We need the side wall of a walking robot's knee, eight a year. It carries two servos and one side of each of four leg links.

Datum: the wall's middle, x to the rear, z up. Two servos lie against its inner face, their output axes at x = -30, z = ±21. Each case is 40 mm wide and reaches from x = -43 to x = 22, with M2.5 threads at x = -12 and 10, 17 mm either side of its axis. Round each output goes a flanged polymer bush, 32 mm outside, 4 mm long, flange 37 x 1 mm. At x = 30, z = ±21, 8 mm shoulder pins come in from outside; their shoulders stop 3.4 mm below the outer face, with 9 mm of M5 thread beyond.

The links' rails swing 5.8 mm outside the servos' front plane, and the bush flanges and a turning collar share that gap. Each link is bolted to an output on one wall and turns on a pin in the other. A link must come off sideways once its pin is out. Cross-plates join this wall to its twin, the same part turned half round, at z = ±43.7; each has M2.5 threads at x = ±25 and a 2 mm dowel at x = 0 for this wall.

A kick puts 1.1 kN on each of the four pivots. Indoor use.

The gap outside the servos is only 5.8 mm, so the wall itself must be thin, while the pins want 13 mm of depth. I mill it from 6061 plate: a 3.04 mm wall with two 14 mm bosses that stand 10 mm inward. Bosses on the outside would stop a link from sliding off. At x = 23 they clear the servo cases by 1 mm.

The bushes, not the servos, must place the outputs and take the 1.1 kN. So the 32 mm seats are bored, and the servo screws get 2.9 mm clearance holes in which the cases float. In front the plate runs out to a nose at x = -50, which leaves 4 mm of metal in front of each seat; 10 mm stands between the two seats.

Two windows of 26 x 22 mm save weight between the servo screws. Dowel holes at z = ±43.7 place the cross-plates. All holes are made in one grip after turning the part over, so the four pivots keep their distances.

The model, in build123d:

```python
"""Knee cheek. The nose holds a bush round each horn. The servos float in clearance holes, so that the bushes alone place the horns and carry the leg.
The bosses stand inward, so that a link whose pin is out can slide sideways off its horn.
Here y is the brief's z, and z points outward from the wall's inner face."""

import math
from dataclasses import dataclass
from build123d import *

PLATE_3 = 3.04
PLATE_5 = 4.76
CORNER = 3.5  # inside radius of milled windows
LEAD_IN, REAMER_STOCK, DRILL_POINT = 0.4, 0.2, 0.3  # the point's length is in diameters
DOWEL_FIT = 0.02
PITCH = {2: 0.4, 2.5: 0.45, 3: 0.5, 4: 0.7, 5: 0.8}
CLEARANCE = {2: 2.4, 2.5: 2.9, 3: 3.4, 4: 4.5, 5: 5.5}
SUNK_HEAD = 2.24  # ISO 10642 head, in screw diameters
DOWEL_D = 3
KNEE_DOWEL_D = 2


@dataclass(frozen=True)
class Servo:
    """Origin on the output axis in the case's front face; the horn stands on +z and the case hangs toward -y."""
    width: float
    top: float
    bottom: float
    thick: float
    horn_h: float
    horn_d: float
    circle: float  # the horn's eight tapped holes
    pilot: float
    screw: float
    column: float  # the case's tapped holes
    rows: tuple
    idler: bool

    def horn_holes(self, count):
        return ring(self.circle, count, 45)

    def case_holes(self, *rows):
        return [(x, y) for y in rows or self.rows[-2:] for x in (-self.column, self.column)]


LARGE = Servo(40, 13, 52, 40, 6, 28, 22, 12, 2.5, 17, (4, -18, -40), False)
BUSH_BORE = 8
BUSH_FLANGE = 1
PIN_JOURNAL = 12
PIN_THREAD = 5
BOSS_D = 14
END_PLAY = 0.1
PIN_INSIDE = PIN_JOURNAL - BUSH_FLANGE - END_PLAY  # from a link's outer face to the pin's shoulder
LINK_GAP = 60  # front pivot to rear pivot
LADDER_W = 101.6
RAIL_T = PLATE_5
RAIL_IN = LADDER_W / 2 - RAIL_T
HORN_SEAT = 0.2
HORN_FACE = RAIL_IN + HORN_SEAT
KNEE_PIVOTS = 42
KNEE_IN = HORN_FACE - LARGE.horn_h
KNEE_OUT = KNEE_IN + PLATE_3
KNEE_H, KNEE_DEPTH = 95, 88
LID_Z = 43.7
LID_SCREW_X, CHEEK_BOSS, CHEEK_NOSE = 25, 10, 20
HORN_BUSH_SEAT = 32
SIDES = {-1: "right", 1: "left"}
Z = Vector(0, 0, 1)
BELOW = (Align.CENTER, Align.CENTER, Align.MAX)


def ring(d, count, start=0):
    return [(d / 2 * math.cos(a), d / 2 * math.sin(a)) for a in (math.radians(start + 360 * k / count) for k in range(count))]


def corners(w, h, at=(0, 0)):
    return [(at[0] + i * w / 2, at[1] + j * h / 2) for j in (-1, 1) for i in (-1, 1)]


def on(z, points):
    return [(x, y, z) for x, y in points]


@dataclass(frozen=True)
class Holes:
    """Like holes: their mouths, the way they go in and their finished size. Threads are plain, at the major diameter."""
    what: str
    points: list
    way: Vector
    d: float
    depth: float
    kind: str = "drilled"  # or "reamed", "tapped", "slotted"; or with a flat floor "bored", "counterbored"
    sink: float = 0  # diameter of the countersink or lead-in
    blind: bool = False

    @property
    def core(self):
        return self.d - PITCH[self.d]

    @property
    def core_depth(self):
        return self.depth + 3 * PITCH[self.d]


def clear(what, size, points, depth, way=-Z, sunk=False):
    return Holes(what, points, way, CLEARANCE[size], depth, sink=SUNK_HEAD * size * sunk)


def tapped(what, size, points, depth, way=-Z, blind=False):
    return Holes(what, points, way, size, depth, "tapped", blind=blind)


def bored(what, d, points, depth, way=-Z):
    return Holes(what, points, way, d, depth, "bored", sink=d + 2 * LEAD_IN)


def below(mouths):
    """The points on the floors of flat-bottomed holes."""
    return [tuple(Vector(point) + mouths.way * mouths.depth) for point in mouths.points]


def pin_holes(points, pilot, depth):
    """A pivot pin's pilot bore, on whose floor its shoulder stops, and the thread under it."""
    seats = bored("pins' pilots", BUSH_BORE, points, pilot)
    return seats, tapped("pins", PIN_THREAD, below(seats), depth - pilot)


def dowel_holes(points, depth, d=DOWEL_D):
    return Holes("dowels", points, -Z, d + DOWEL_FIT, depth, "reamed")


def bosses(points, z, height):
    """Raises pivot bosses from the face at z."""
    with BuildSketch(Plane.XY.offset(z)) as feet, Locations(*points):
        Circle(BOSS_D / 2)
    extrude(feet.sketch, height)


def drill(*sets):
    """Cuts holes into the piece that is being built."""
    for holes in sets:
        with Locations(*[Plane(point, z_dir=-holes.way) for point in holes.points]):
            Cylinder(holes.d / 2, holes.depth, align=BELOW, mode=Mode.SUBTRACT)
            if holes.blind and holes.kind == "tapped":
                Cylinder(holes.core / 2, holes.core_depth, align=BELOW, mode=Mode.SUBTRACT)
            if holes.blind and holes.kind == "reamed":
                with Locations((0, 0, -holes.depth)):
                    Cone(0, (holes.d - REAMER_STOCK) / 2, DRILL_POINT * (holes.d - REAMER_STOCK), align=BELOW, mode=Mode.SUBTRACT)
            if holes.sink:
                Cone(holes.d / 2, holes.sink / 2, (holes.sink - holes.d) / 2, align=BELOW, mode=Mode.SUBTRACT)


def windows(*cutouts, radius=CORNER):
    """Cuts rounded windows, each a centre and a size, into the sketch that is being drawn."""
    for centre, size in cutouts:
        with Locations(centre):
            RectangleRounded(*size, radius, mode=Mode.SUBTRACT)


def outline(*points, mode=Mode.ADD):
    """A polygon, whichever way round its corners are given."""
    area = sum(a[0] * b[1] - a[1] * b[0] for a, b in zip(points, points[1:] + points[:1]))
    return Polygon(*(points if area > 0 else points[::-1]), align=None, mode=mode)


def mirrored(*points):
    """The corners of a symmetric outline, from those of its right half."""
    return [*points, *[(-x, y) for x, y in reversed(points)]]


KNEE_LEVELS = (-KNEE_PIVOTS / 2, KNEE_PIVOTS / 2)
CHEEK_PIVOTS = [(LINK_GAP / 2, z) for z in KNEE_LEVELS]
CHEEK_SEATS = bored("horn bushes", HORN_BUSH_SEAT, on(PLATE_3, [(-LINK_GAP / 2, z) for z in KNEE_LEVELS]), PLATE_3 + 0.5)
CHEEK_SERVO = clear("servo screws", LARGE.screw, on(PLATE_3, [(-LINK_GAP / 2 - y, z + x) for z in KNEE_LEVELS for x, y in LARGE.case_holes()]), PLATE_3)
CHEEK_LID = clear("lid screws", 2.5, on(PLATE_3, corners(2 * LID_SCREW_X, 2 * LID_Z)), PLATE_3)
CHEEK_DOWELS = dowel_holes(on(PLATE_3, [(0, end * LID_Z) for end in SIDES]), PLATE_3, KNEE_DOWEL_D)
CHEEK_PINS = pin_holes(on(PLATE_3, CHEEK_PIVOTS), KNEE_OUT + PIN_INSIDE - LADDER_W / 2, PLATE_3 + CHEEK_BOSS)

nose = -LINK_GAP / 2 - CHEEK_NOSE
with BuildPart() as part:
    with BuildSketch() as plate:
        outline(*[(x, y) for y, x in mirrored((KNEE_PIVOTS / 2 + 8, nose), (KNEE_H / 2, -KNEE_DEPTH / 2), (KNEE_H / 2, KNEE_DEPTH / 2))])
        fillet(plate.vertices(), 1.5)
        windows(*[((6, z), (26, 22)) for z in KNEE_LEVELS])
    extrude(amount=PLATE_3)
    bosses(CHEEK_PIVOTS, 0, -CHEEK_BOSS)
    drill(CHEEK_SEATS, CHEEK_SERVO, CHEEK_LID, CHEEK_DOWELS, *CHEEK_PINS)

result = part.part
```
